When an emergency stop trips, this plate's two hardened pins, 6 mm in diameter and 18 mm long, spring 3.5 mm into holes in a fixed keeper and block the shaft. The pins stand opposite each other 17 mm from the axis of a 12 mm shaft, on a line 112° clockwise from its 4 mm key as seen from the keeper side, and project 5.3 mm; the key's top is 7.5 mm from the axis. A hand forcing the lever puts 31 N m through key and pins, a fixed block stands 27 mm from the axis beside the turning plate, and 2,000 plates a year work inside a closed but sometimes damp housing.

The key decides the thickness. It carries 31 N m / 6.6 mm = 4.7 kN on a contact about 1.8 mm high, so a 12.7 mm plate sees roughly 205 MPa. Mild steel would be close to yielding; 42CrMo4 at 30 HRC has ample margin and can still be reamed and broached.

Each pin takes 31 N m / (2 × 17 mm), about 910 N. The holes run through the full thickness and are reamed to 5.98 mm, so the pins press in and cannot tilt.

A bar shape, 48 × 24 mm with 6 mm corners, puts metal only along the pin line. It leaves 4 mm beyond each pin, and its corners sweep 25 mm, inside the fixed block. The outline is laser cut, the holes are drilled and reamed in a jig to keep them true to the bore, and the plate is zinc plated.

The model, in CadQuery:

```python
"""Locking plate."""

import cadquery as cq

ARM_ANGLE = 30
PLAY, SEAT_BORE = 0.05, 12
KEY_W = 4
KEY_TO = 7.8
KEY_ANGLE = 142
KEYWAY = KEY_W + PLAY  # D10: the hubs slide on
LOCK, LOCK_T = (48, 24, 6), 12.7
DOWEL_AT = 17
DOWEL_HOLE = 5.98


def keyed_bore(depth):
    bore = cq.Workplane("XY").circle(SEAT_BORE / 2).extrude(depth)
    keyway = cq.Workplane("XY").box(KEY_TO, KEYWAY, depth, centered=(False, True, False))
    return bore.union(keyway)


length, width, corner = LOCK

plate = (
    cq.Workplane("XY")
    .box(length, width, LOCK_T, centered=(True, True, False))
    .edges("|Z")
    .fillet(corner)
    .faces(">Z")
    .workplane(origin=(0, 0, LOCK_T))
    .pushPoints([(-DOWEL_AT, 0), (DOWEL_AT, 0)])
    .hole(DOWEL_HOLE)
    .rotate((0, 0, 0), (0, 0, 1), ARM_ANGLE - KEY_ANGLE)
    .cut(keyed_bore(LOCK_T))
)

result = plate
```
